The lower arm of a palletizing robot swings from 42° back to 85° forward about the shoulder and carries the elbow 1,280 mm above it. From the arm's middle plane, a reducer drives it at 190 mm on the near side (150 mm pilot, eighteen M16 screws on radii of 92 and 118 mm, one 12 mm dowel), a 320 mm bearing on the neighbouring crank supports it from 108 to 136 mm on the far side, and at the elbow two 80 mm journals hold an upper arm 194 mm wide. A balancing cylinder pulls with 12 kN on a 65 mm pin, 1,170 mm up and 40 behind, on the far side; the drive peaks at 14 kN m, 40 mm dampers must stop the arm against a frame block at 203 to 265 mm radius, whose faces lie 42° and 66° below the horizontal ahead, two buffers with M10 studs stand on its back, cables run up inside, and 600 are needed a year.

A hollow arm with two hubs, a fork and stop lugs is a natural cored casting, so I use ductile iron.

At mid-length the box is about 264 × 214 mm. The peak of 14 kN m stresses that box by at most about 25 MPa, at the hand hole, so the wall follows the foundry: 15 mm all round, also at the bevelled corners, so that it freezes together.

Between the hubs an arch stays open for the cables, which enter the arm there; the crank stands outside the far hub, with only its bearing spigot in it. The near hub has a 33 mm web for the M16 threads. The far hub's seat is 42 mm long for a 28 mm bearing, whose outer ring may slide, so the arm is located sideways by its reducer alone. An O-ring groove keeps that ring from creeping.

The fork is 202 mm wide inside, 4 mm clear of each side of the upper arm, with ears 59 mm thick. Two cast lugs beside the near hub back the dampers. A hand hole in the back reaches the cables. Hubs and fork are line-bored and honed in one jig, which keeps the elbow parallel to the shoulder.

The model, in FreeCAD:

```python
"""Lower arm."""

import math
import FreeCAD as App
import Part
from FreeCAD import Vector

LOWER_ARM = 1280
RANGE_2 = (-42, 85)
DRAFT, STOCK = 1.5, 3
LEAD_IN = 1
EDGE_BREAK = 0.5  # off the mouths of open holes
CHAMFER_MILL, CHAMFER_TIP = 10, 1.5  # its diameter, and how deep its point runs beside an edge
SLIP = 0.03
PITCH = {8: 1.25, 10: 1.5, 16: 2}
ZERO_D = 8  # each axis has two reamed holes that a gauge pin joins at its zero
OUTPUT_Y, OUTPUT_PILOT, HUB_WEB, FAR_HUB = 190, 150, 33, (98, 140)
CARRIER_POSTS = (70, 190, 310)
POST_SCREWS = {118: (-19.5, -6.5, 6.5, 19.5), 92: (-8.5, 8.5)}
HUB_DOWEL = (105, 10)
CRANK_BEARING_Y, CRANK_BEARING_WIDTH = 108, 28  # the outer ring slides in the lower arm, so the reducers alone set both links along the axis
CREEP_RING_Y = CRANK_BEARING_Y + CRANK_BEARING_WIDTH // 2  # an O-ring grips that ring, so that it can't creep round
BLOCK_FACES = (-42, -66)
BLOCK_OUTER = 265
OVERRUN = 2
DAMPER_R = 233
DAMPER_WIDTH = 58
DAMPER_HIGH = 40
DAMPER_SCREWS = 36
LUG_INNER, LUG_THICK, HUB_BACK = 195, 70, OUTPUT_Y - 4
ARM_LUG_Y = (-130, -235)
FORK_IN = 101
FORK_OUT = 160
NUT_SEAT = 156
BALANCER_HIGH = (-40, 1170)
HIGH_PIN_D = 65
HIGH_PIN_BOLTS = 88
NEAR = Vector(0, -1, 0)
FAR = Vector(0, 1, 0)
UP = Vector(0, 0, 1)
AHEAD = Vector(1, 0, 0)
BEHIND = Vector(-1, 0, 0)
ORIGIN = Vector(0, 0, 0)


def polar(r, angle):
    return r * math.cos(math.radians(angle)), r * math.sin(math.radians(angle))


def across(point, y):
    """A point of the side view, at y."""
    return Vector(point[0], y, point[1])


def facing(at, way):
    x_dir = FAR if abs(way.x) > 0.9 else AHEAD
    return App.Placement(at, App.Rotation(x_dir, way.cross(x_dir), way, "ZXY"))


def circle_of(count, d, at=ORIGIN, way=UP, start=0):
    return [facing(at, way).multVec(Vector(*polar(d / 2, start + 360 * k / count))) for k in range(count)]


def belt(*circles, inset=0):
    """The outline that runs anticlockwise round circles (x, y, r)."""
    circles = [(x, y, r - inset) for x, y, r in circles]
    headings = []
    for (x0, y0, r0), (x1, y1, r1) in zip(circles, circles[1:] + circles[:1]):
        headings.append(math.atan2(y1 - y0, x1 - x0) + math.asin((r0 - r1) / math.hypot(x1 - x0, y1 - y0)))
    bends = []
    for (x, y, r), arriving, leaving in zip(circles, headings[-1:] + headings[:-1], headings):
        turn = (leaving - arriving) % (2 * math.pi)
        bends.append([Vector(x + r * math.sin(a), y - r * math.cos(a), 0) for a in (arriving, arriving + turn / 2, leaving)])
    edges = []
    for bend, following in zip(bends, bends[1:] + bends[:1]):
        edges.append(Part.Arc(*bend).toShape())
        edges.append(Part.LineSegment(bend[2], following[0]).toShape())
    return Part.Wire(edges)


def rounded(*corners, inset=0):
    """A polygon of corners (x, y), or (x, y, radius) where they are round."""
    if sum(a[0] * b[1] - a[1] * b[0] for a, b in zip(corners, corners[1:] + corners[:1])) < 0:
        corners = corners[::-1]
    bends = []
    for before, corner, after in zip(corners[-1:] + corners[:-1], corners, corners[1:] + corners[:1]):
        point = Vector(corner[0], corner[1], 0)
        arriving = (point - Vector(before[0], before[1], 0)).normalize()
        leaving = (Vector(after[0], after[1], 0) - point).normalize()
        inward = (leaving - arriving).normalize()
        half = arriving.getAngle(leaving) / 2
        point = point + inward * (inset / math.cos(half))
        radius = corner[2] - inset if len(corner) == 3 else 0
        reach = radius * math.tan(half)
        bends.append((point - arriving * reach, point + inward * (radius * (1 / math.cos(half) - 1)), point + leaving * reach, radius))
    edges = []
    for (start, middle, end, radius), following in zip(bends, bends[1:] + bends[:1]):
        if radius:
            edges.append(Part.Arc(start, middle, end).toShape())
        edges.append(Part.LineSegment(end, following[0]).toShape())
    return Part.Wire(edges)


def oval(start, end, width):
    return belt((*start, width / 2), (*end, width / 2))


def prism(outline, x0, length):
    """An outline (y, z), drawn ahead from x0."""
    return Part.Face(outline).extrude(Vector(0, 0, length)).transformed(facing(Vector(x0, 0, 0), AHEAD).toMatrix())


def slab(draw, corners, y0, y1, edge):
    """An outline of the side view, drawn from y0 to y1 with draft and a rounded far edge."""
    height = y0 - y1
    far_end = draw(*corners, inset=height * math.tan(math.radians(DRAFT)))
    solid = Part.makeLoft([draw(*corners), far_end.translated(Vector(0, 0, height))], True, True)
    solid = solid.makeFillet(edge, [e for e in solid.Edges if e.CenterOfMass.z > height - 0.01])
    return solid.transformed(facing(Vector(0, y0, 0), NEAR).toMatrix())


def spun(*corners, at=ORIGIN, way=UP):
    """A section of corners (r, height) revolved about way."""
    upright = App.Placement(ORIGIN, App.Rotation(Vector(1, 0, 0), 90))
    solid = Part.Face(rounded(*corners)).revolve(ORIGIN, Vector(0, 1, 0), 360)
    return solid.transformed((facing(at, way) * upright).toMatrix())


def boss(point, y0, y1, d0, d1=None, edge=0):
    """A round boss about a point of the side view, from y0 to y1."""
    rim = ((d1 or d0) / 2, y1, edge) if edge else ((d1 or d0) / 2, y1)
    return spun((0, y0), (d0 / 2, y0), rim, (0, y1), at=across(point, 0), way=FAR)


def cutters(spots, way, *section):
    """The metal that a machined feature takes away."""
    return [spun(*section, at=spot, way=way) for spot in spots]


def face_off(spot, way, d, inner):
    return cutters([spot], way, (inner / 2, 0), (d / 2, 0), (d / 2, STOCK + 1), (inner / 2, STOCK + 1))


def rim(spot, way, d):
    """The chamfer round a faced boss."""
    tip, half = d / 2 + CHAMFER_TIP - LEAD_IN, CHAMFER_MILL / 2
    return cutters([spot], way, (tip, -CHAMFER_TIP), (tip + half, half - CHAMFER_TIP), (tip - half, half - CHAMFER_TIP))


def seat(spot, way, d, depth):
    r = d / 2
    return cutters([spot], way, (0, 0), (r + LEAD_IN, 0), (r, -LEAD_IN), (r, -depth), (0, -depth))


def line_bore(spot, way, d, depth):
    """Right through, in one pass of a piloted boring bar."""
    r = d / 2
    return cutters([spot], way, (0, 0), (r + LEAD_IN, 0), (r, -LEAD_IN), (r, LEAD_IN - depth), (r + LEAD_IN, -depth), (0, -depth))


def plain(spots, way, d, depth, mouth=0):
    """Plain holes; mouth is the chamfer of a hole that stays open."""
    r = d / 2
    top = [(0, 2), (r + mouth + 2, 2), (r, -mouth)] if mouth else [(0, 0), (r, 0)]
    return cutters(spots, way, *top, (r, -depth), (0, -depth))


def tapped(spots, way, d, depth):
    """Tapped holes: under a thread, the drill's full diameter goes three pitches further."""
    r = d / 2
    core, deep = r - PITCH[d] / 2, depth + 3 * PITCH[d]
    return cutters(spots, way, (0, 2), (r, 2), (r, -depth), (core, -depth), (core, -deep), (0, -deep - 0.36 * core))


def hub_screws(at=ORIGIN, way=UP):
    return [facing(at, way).multVec(Vector(*polar(r, middle + angle))) for middle in CARRIER_POSTS for r, angles in POST_SCREWS.items() for angle in angles]


def hub_holes(way):
    """Where a shoulder reducer's output is screwed and clocked."""
    face = Vector(0, way.y * OUTPUT_Y, 0)
    return [*tapped(hub_screws(face, way), way, 16, HUB_WEB),
            *plain([facing(face, way).multVec(Vector(*polar(*HUB_DOWEL)))], way, 12, 14)]


def end_stops(span, lead=0):
    """For each end of a range: where the damper's face lies on its link, and to which side the lug stands."""
    return [(BLOCK_FACES[0] + span[1] + OVERRUN - lead, 1), (BLOCK_FACES[1] + span[0] - OVERRUN - lead, -1)]


def lug_point(stop, along=DAMPER_R, behind=LUG_THICK / 2):
    angle, turn = stop
    x, z = polar(along, angle)
    dx, dz = polar(DAMPER_HIGH + behind, angle + 90 * turn)
    return x + dx, z + dz


def stop_lug(stop, root, end):
    """An ear on the hub, which rises beside the reducer to back a damper."""
    corners = (lug_point(stop, 125, 0), (*lug_point(stop, BLOCK_OUTER + 5, 0), 8), (*lug_point(stop, 246, LUG_THICK), 24), lug_point(stop, 40, 105))
    return slab(rounded, corners, root, end, 3).cut(boss((0, 0), -HUB_BACK, end - 1, 2 * LUG_INNER, 2 * LUG_INNER + 4))


def damper_seat(stop, root, end):
    """The lug's flank, which leans by the draft."""
    angle, turn = stop
    y = end + DAMPER_WIDTH / 2 + 1
    slope = math.tan(math.radians(DRAFT))
    x_dir = across(polar(1, angle), 0)
    z_dir = across(polar(1, angle - 90 * turn), -slope)
    return App.Placement(across(lug_point(stop, behind=abs(y - root) * slope), y), App.Rotation(x_dir, z_dir.cross(x_dir), z_dir, "ZXY"))


def damper_holes(flank):
    spots = [flank.multVec(Vector(x, 0, 0)) for x in (-DAMPER_SCREWS / 2, DAMPER_SCREWS / 2)]
    return tapped(spots, flank.Rotation.multVec(UP), 8, 16)


ARM_STOPS = end_stops(RANGE_2)
ELBOW = (0, LOWER_ARM)
LOWER_WALL = 15  # even all round, also at the bevels and under the buffers, so that it freezes together
LOWER_ROWS = [(60, -112, 182, -178, 136, 20), (130, -86, 185, -164, 136, 23), (200, -66, 186, -152, 136, 25), (340, -46, 183, -136, 134, 26), (520, -42, 172, -132, 132, 26), (720, -50, 153, -130, 130, 26),
              (900, -60, 133, -129, 129, 25), (965, -68, 120, -141, 141, 21), (1030, -78, 105, -154, 154, 17), (1150, -90, 88, -156, 156, 12), (1215, -85, 81, -156, 156, 11), (1280, -74, 74, -156, 156, 10)]
BEVEL_WIDTH, NEAR_HUB_BOSS, FAR_HUB_BOSS, FORK_BOSS, HIGH_PIN_BOSS = 52, 318, 360, 126, 110
ARM_BUFFERS = [Vector(-52, 40, 420), Vector(-68, -15, 890)]
LUG_HOLE, ARM_HOLE = (-110, 1027), (60, 250)  # they hold it on the machine
LOWER_BAR = Vector(30, 133, 600)
ARM_DAMPERS = [damper_seat(stop, *ARM_LUG_Y) for stop in ARM_STOPS]

near_face, far_face = Vector(0, -OUTPUT_Y, 0), Vector(0, FAR_HUB[1], 0)
balancer_face = across(BALANCER_HIGH, FORK_OUT)
fork_faces = [(across(ELBOW, way.y * FORK_OUT), way) for way in (NEAR, FAR)]

bores = [
    *face_off(near_face, NEAR, 330, 130),  # output face
    *line_bore(Vector(0, HUB_WEB - OUTPUT_Y, 0), FAR, OUTPUT_PILOT, HUB_WEB),  # output pilot
    *face_off(far_face, FAR, 372, 300),  # far hub
    *line_bore(far_face, FAR, 320 + 5 * SLIP, FAR_HUB[1] - FAR_HUB[0]),  # crank bearing seat, E7
    *plain([Vector(0, CREEP_RING_Y + 2, 0)], FAR, 324.7, 4),  # creep ring groove
    *[tool for spot, way in fork_faces for tool in face_off(spot, way, 136, 60)],  # fork ears
    *[tool for spot, way in fork_faces for tool in seat(spot, way, 110, FORK_OUT - NUT_SEAT)],  # ring nut recesses
    *line_bore(across(ELBOW, NUT_SEAT), FAR, 80, 2 * NUT_SEAT),  # journal bore
    *face_off(balancer_face, FAR, 118, 50),  # balancer boss
    *seat(balancer_face, FAR, HIGH_PIN_D, FORK_OUT - FORK_IN + 1),  # balancer pin bore
]
rims = [
    *rim(near_face, NEAR, NEAR_HUB_BOSS),
    *rim(far_face, FAR, FAR_HUB_BOSS + 1),
    *[tool for spot, way in fork_faces for tool in rim(spot, way, FORK_BOSS + 1)],
    *rim(balancer_face, FAR, HIGH_PIN_BOSS),
]
holes = [
    *hub_holes(NEAR),
    *[tool for flank in ARM_DAMPERS for tool in damper_holes(flank)],
    *plain([across(lug_point(ARM_STOPS[1]), ARM_LUG_Y[1])], NEAR, ZERO_D, 16),  # zero hole
    *tapped(circle_of(6, HIGH_PIN_BOLTS, balancer_face, FAR), FAR, 8, 20),  # balancer pin screws
    *tapped([LOWER_BAR], FAR, 10, 20),  # harness bar
    *plain([across(LUG_HOLE, -134)], NEAR, 8, 31, EDGE_BREAK),  # holding holes
    *[tool for way in (NEAR, FAR) for tool in plain([across(ARM_HOLE, way.y * 153)], way, 8, 52)],
    *tapped(ARM_BUFFERS, BEHIND, 10, LOWER_WALL),  # buffer studs
]


def lower_arm_body(inset=0):
    """Eight sides, crowned at the parting on y = 0."""
    sections = []
    for z, rear, front, near, far, bevel in LOWER_ROWS:
        x0, x1, y0, y1, r = rear + inset, front - inset, near + inset, far - inset, 20 - inset
        left = 1 - inset * (BEVEL_WIDTH + bevel - math.hypot(BEVEL_WIDTH, bevel)) / (BEVEL_WIDTH * bevel)
        dx, dy, blend = left * bevel, left * BEVEL_WIDTH, 40 - inset
        outline = rounded((x0 - 3, 0), (x0, y0 + dy, blend), (x0 + dx, y0, r), (x1 - dx, y0, r), (x1, y0 + dy, blend),
                          (x1 + 3, 0), (x1, y1 - dy, blend), (x1 - dx, y1, r), (x0 + dx, y1, r), (x0, y1 - dy, blend))
        sections.append(outline.translated(Vector(0, 0, z)))
    return Part.makeLoft(sections, True, False, False, 8)


def lower_arm_gaps():
    """The arch between the hubs, the fork at the elbow, the notch that clears the upper arm's tail at full stretch, and the hand hole in the back."""
    web = HUB_WEB - OUTPUT_Y - 4
    arch = rounded((web, -300), (FAR_HUB[0], -300), (FAR_HUB[0], 215, 50), (-105, 215, 50), (web, 140, 40))
    fork = rounded((-FORK_IN, 1000, 70), (FORK_IN, 1000, 70), (FORK_IN, 1420), (-FORK_IN, 1420))
    notch = rounded((-78, 965, 30), (78, 965, 30), (78, 1060), (-78, 1060))
    return [prism(arch, -260, 520), prism(fork, -160, 340), prism(notch, -110, 70), prism(oval((-10, 570), (-10, 620), 76), -110, 120)]


def lower_arm_casting():
    room = lower_arm_body(LOWER_WALL).common(
        prism(rounded((-100, 190), (85, 190), (140, 300), (140, 900), (85, 1060), (-85, 1060), (-140, 900), (-140, 300)), -200, 500))

    near_hub = boss((0, 0), -150, -HUB_BACK, 384, 382, 6).multiFuse([
        boss((0, 0), -170, -OUTPUT_Y - STOCK, 322, NEAR_HUB_BOSS),
        *[stop_lug(stop, *ARM_LUG_Y) for stop in ARM_STOPS]]).removeSplitter()
    bosses = [near_hub, spun((0, 90), (193, 90), (191, 138, 6), (181, 138), (FAR_HUB_BOSS / 2, FAR_HUB[1] + STOCK), (0, FAR_HUB[1] + STOCK), way=FAR)]
    for way in (-1, 1):
        bosses.append(spun((0, way * 90), (80, way * 90), (78, way * 158, 10), (64, way * 158), (FORK_BOSS / 2, way * (FORK_OUT + STOCK)), (0, way * (FORK_OUT + STOCK)), at=across(ELBOW, 0), way=FAR))
    bosses.append(boss(BALANCER_HIGH, 90, FORK_OUT + STOCK, 114, HIGH_PIN_BOSS))
    for p in ARM_BUFFERS:
        bosses.append(spun((0, -24), (36, -24), (28, 0), (0, 0), at=p, way=BEHIND))

    arm = lower_arm_body()
    for solid in bosses:
        arm = arm.fuse(solid)
    arm = arm.cut(room)
    for p in ARM_BUFFERS:
        arm = arm.cut(spun((0, -28), (32, -28), (19, -LOWER_WALL, 8), (0, -LOWER_WALL), at=p, way=BEHIND))
    for gap in lower_arm_gaps():
        arm = arm.cut(gap)
    arm = arm.fuse(slab(belt, ((-112, 1025, 16), (-72, 1010, 12), (-78, 1095, 12)), -FORK_IN - 3, -134, 5))  # lug
    arm = arm.fuse(boss((0, 0), -170, HUB_WEB - OUTPUT_Y, 280))
    for core in (boss((0, 0), -200, -140, 142), boss((0, 0), 80, 150, 306), boss(ELBOW, -170, 170, 72), boss(BALANCER_HIGH, 90, 170, HIGH_PIN_D - 8)):
        arm = arm.cut(core)
    return arm


piece = lower_arm_casting()
piece = piece.cut(bores[0].multiFuse(bores[1:]).removeSplitter())
piece = piece.cut(rims)
piece = piece.cut(holes)

result = piece
Part.show(result)
```
